Users take off this cover to change the four AA cells of a hand-held meter, with no small parts to lose; closed, it bears 1 m of water (0.1 bar) at -5 to 50 °C; 5,000 needed yearly. From the well's centre on the back face, z inward, it fills a recess across the back from y = -42 to 42, seat at z = 4, and continues the case: an 8 mm edge radius and sides leaning 10 degrees, 77 wide at z = 17, widening beyond y = 32 to 93 at y = 53. The well's mouth is 58.8 x 57.3 with a bay 26 x 7 at each y end, ringed from 1.3 to 4.3 outside by sponge standing 0.9 proud; 14.5 mm cells lie along y at 14.6 pitch, axes at z = 10, and M2.5 inserts start at z = 7.2 at (±21, ±37), behind 4.2 mm holes.

The cover has to press a sponge ring evenly and carry 0.01 N/mm² x 3,733 mm² = 37 N of water over the mouth. ABS serves at these temperatures, and injection moulding gives the rounded back and the ribs in one shot.

The rim, up to 4 mm thick, is flat for the sponge. Over the mouth the wall thins to 2.5, which leaves 0.25 under the cells. Three ribs, 1.5 wide and 4 high, use the free room between the cells. They raise the stiffness of a 14.6 mm strip about fourfold, from 19 to 78 mm⁴.

The cover is 83.6 long, so it has 0.2 of play at each end of the recess.

Each screw head sits in a recess 5.6 across and 2.2 deep. The 1.8 mm left under it is tapped M2.5. A screw with 3 mm of thread on a 1.8 waist is turned through once and then hangs in the cover, so none is lost.

The part in build123d (millimetres):

```python
"""Battery cover. Its holes are tapped: a screw's thread runs through, and is then captive behind the cover.
Drawn in its place on the case: the well's centre, the brief's datum, lies here at (0, -32, 0); z runs inward alike."""

from functools import cache
from build123d import *

UP = (Align.CENTER, Align.CENTER, Align.MIN)
HALF_LENGTH, HEAD, GRIP, HOOD = 92.5, 46.5, 38.5, 31
HOOD_Y, SHOULDER_Y, WAIST_TOP, WAIST_END, HEEL_Y = 90.5, 81.5, 21, 0, -86
CORNER_R = 10.5
WAIST_R = 12
HOOD_PROUD = 0.4
SEAM_Z = 17
BACK_R, BACK_DRAFT = 8, 10
WALL = 2.5
SOCKET_X = 10.5
SOCKET_Y = 91
NUT_BAY = 26  # sizes the probe socket's pad, which lies clear of this cover
WELL_Y = -32
WELL = (58.8, 57.3)
CELL_PITCH = 14.6
SCOOP = (26, 7)
COVER_T = 4
COVER_HALF = 42
COVER_SEAT = 2.2
COVER_SPAN = 74
COVER_THREAD = 2.5
COVER_SCREWS = [(x, WELL_Y + s * COVER_SPAN / 2) for s in (-1, 1) for x in (-21, 21)]


@cache
def outline(inset=0, short=0):
    """The case in plan at its seam, or a line so far inside it; short draws the heel in."""
    side = [(HOOD, HOOD_Y - HOOD_PROUD), (HEAD, SHOULDER_Y), (HEAD, WAIST_TOP), (GRIP, WAIST_END), (GRIP, HEEL_Y + short)]
    with BuildSketch() as plan:
        with BuildLine():
            for s in (-1, 1):
                Polyline([(s * x, y) for x, y in side])
            for (x, y), middle in ((side[0], HALF_LENGTH - HOOD_PROUD), (side[-1], short - HALF_LENGTH)):
                ThreePointArc((-x, y), (0, middle), (x, y))
        make_face()
        for (_, y), radius in zip(side, (CORNER_R, CORNER_R, WAIST_R, WAIST_R, CORNER_R)):
            fillet(plan.vertices().filter_by_position(Axis.Y, y - 0.01, y + 0.01), radius)
        if inset:
            offset(amount=-inset)
    return plan.sketch if plan.face().normal_at().Z > 0 else Sketch([-plan.face()])


def tub(inset, z, draft, radius):
    """The outline drawn down from the seam to z, with a rounded lower edge."""
    with BuildPart() as solid:
        with BuildSketch(Plane.XY.offset(SEAM_Z).rotated((0, 180, 0))):
            add(outline(inset))
        extrude(amount=SEAM_Z - z, taper=draft)
        fillet(solid.faces().sort_by(Axis.Z)[0].edges(), radius)
    return solid.part


@cache
def back_form():
    """Outside of the back, with the pad that carries the probe socket"""
    with BuildPart() as pad:
        with BuildSketch(Plane.XY.offset(SEAM_Z).rotated((0, 180, 0))):
            with Locations((-SOCKET_X, SOCKET_Y - 9)):
                RectangleRounded(NUT_BAY + 6, 18.6, 3)
        extrude(amount=SEAM_Z, taper=1)
        fillet(pad.faces().sort_by(Axis.Z)[0].edges(), 2)
    with BuildPart() as form:
        add(tub(0, 0, BACK_DRAFT, BACK_R))
        add(pad.part)
    return form.part


def mouth_corners(out=0):
    """Corners (x, y, radius) of the battery well's mouth with its two scoops, or of a line so far outside it."""
    x, y, scoop = WELL[0] / 2 + out, WELL[1] / 2 + out, SCOOP[0] / 2 + out
    quarter = [(x, y, out + 1), (scoop, y, 1), (scoop, y + SCOOP[1], out + 1)]
    half = quarter + [(-x, y, radius) for x, y, radius in quarter[::-1]]
    return half + [(-x, -y, radius) for x, y, radius in half]


def mouth(out=0):
    with BuildSketch() as plan:
        Polygon(*[corner[:2] for corner in mouth_corners(out)], align=None)
        for x, y, radius in mouth_corners(out):
            fillet(plan.vertices().sort_by_distance((x, y))[0], radius)
    return plan.sketch


def cover_slice(play, draft=-1):
    """The part of the back that the battery cover takes."""
    with BuildPart() as part:
        with BuildSketch(Plane.XY.offset(COVER_T).rotated((0, 180, 0))):
            with Locations((0, WELL_Y)):
                Rectangle(100, 2 * COVER_HALF - play)
        extrude(amount=COVER_T + 1, taper=draft)
    return part.part


bore = COVER_THREAD

with BuildPart() as cover:
    add(back_form())
    add(cover_slice(0.4, 1), mode=Mode.INTERSECT)
    with BuildSketch(Plane.XY.offset(WALL)):
        with Locations((0, WELL_Y)):
            add(mouth())
    extrude(amount=COVER_T, mode=Mode.SUBTRACT)
    with BuildSketch(Plane.XY.offset(WALL)):  # ribs between the cells
        with Locations(*[(CELL_PITCH * k, WELL_Y) for k in (-1, 0, 1)]):
            Rectangle(1.5, WELL[1] - 3)
    extrude(amount=4, taper=1)
    with Locations(*COVER_SCREWS):
        Cylinder(5.6 / 2, COVER_SEAT, align=UP, mode=Mode.SUBTRACT)
        Cylinder(bore / 2, COVER_T, align=UP, mode=Mode.SUBTRACT)

result = cover.part
```
